An electrical plug must sit centred in the end of a drone's hollow metal arm, so that it meets its socket when the arm is pushed on. The arm's bore is eight-sided, 25 × 39 mm with 6 mm corner facets, and the plug is a block 10 mm wide, 24 mm high and 14 mm long with its pins facing forward. Behind it stands an upright 2 mm metal web whose two prongs, from 14.2 to 19 mm above and below the centre, begin 4 mm behind the plug's front face and must hold the plug against about 60 N of mating force; the plug carries 50 V, and 240 holders are needed a year.

The holder must fill an odd-shaped bore and insulate live parts from the metal arm. PA12 does both, and powder printing makes the shape without a mould, which 240 a year would hardly repay.

Outside, it is 24.6 × 38.6 mm, so it slides into the bore with 0.2 mm on each side. It is 14 mm long, like the plug, and the opening of 10.2 × 24.2 mm leaves 0.1 mm all round for glue.

Two slots, 2.2 mm wide, run in from the back for 10 mm and receive the web's prongs. The 4 mm left uncut at the front forms their end wall, so the mating force passes from the glued plug through the holder into the web.

The slots start 14 mm from the centre. This keeps a 1.9 mm wall between metal prong and plug.

The model, in CadQuery:

```python
"""Plug holder."""

import cadquery as cq

BOTH = (1, -1)
BOND = 0.1  # glue line, and the play of a piece that is pushed on
BOOM = (28, 42, 7)
BOOM_BORE = (25, 39, 6)
CONNECTOR = (14, 10, 24)
WEB_T = 2


def connector_holder(w, h, facet):
    return (
        cq.Workplane("XY")
        .box(CONNECTOR[0], w, h, centered=(False, True, True))
        .edges("|X")
        .chamfer(facet)
        .cut(
            cq.Workplane("YZ")
            .rect(CONNECTOR[1] + 0.2, CONNECTOR[2] + 0.2)
            .extrude(CONNECTOR[0])
        )
    )


w, h, facet = BOOM_BORE
z0, z1 = CONNECTOR[2] / 2 + 2, BOOM[1]
slots = (
    cq.Workplane("YZ", origin=(4, 0, 0))
    .pushPoints([(0, s * (z0 + z1) / 2) for s in BOTH])
    .rect(WEB_T + 2 * BOND, z1 - z0)
    .extrude(CONNECTOR[0] - 4)
)

result = connector_holder(w - 0.4, h - 0.4, facet).cut(slots)
```
